Turned by hand at up to 3 N m, this part presses a jaw against a rod and so holds a drum pad on its rack. Measured from the jaw's back in the open position, it runs through a tapped M6 plate from 0 to 6 mm and a bracket wall with a 6.6 mm hole from 6 to 8.5 mm. A plastic handle is moulded round it from 14 mm outward and must never turn on it. It advances 5.5 mm and pushes with up to 3 kN. Hands touch the bare length between wall and handle. 60,000 a year are needed.

Torque and thrust meet in the thread's core, 4.8 mm across. There 3 N m gives about 140 MPa of shear and 3 kN about 165 MPa of compression, together some 290 MPa. That is too much for soft steel, so I use 23MnB4 hardened to class 8.8, which yields at 640.

The shank is 28 mm long, which puts 14 mm of it inside the handle. A head 9 mm across and 4 mm high follows, with a knurl for the plastic to key into: at its rim, 3 N m is a force of about 670 N. The head also keeps the handle from pulling off.

Cold heading in two blows forms it without waste, and thread and knurl are rolled. The thread stops 2 mm short of the head, to leave the rolling dies room. A 0.6 mm chamfer at the tip starts it in the plate. Nickel plating stands up to hands.

The part in CadQuery (millimetres):

```python
"""Wing stud. The head's knurl, which keys it in the handle, is drawn plain."""

import cadquery as cq

STUD_D = 6
STUD_L = 28
STUD_HEAD_D = 9
STUD_HEAD_H = 4
STUD_POINT = 0.6

shank = (
    cq.Workplane("XY")
    .circle(STUD_D / 2)
    .extrude(STUD_L)
    .faces("<Z")
    .edges()
    .chamfer(STUD_POINT)
)

head = (
    cq.Workplane("XY", origin=(0, 0, STUD_L))
    .circle(STUD_HEAD_D / 2)
    .extrude(STUD_HEAD_H)
    .edges("%CIRCLE")
    .fillet(0.4)
)

result = shank.union(head)
```
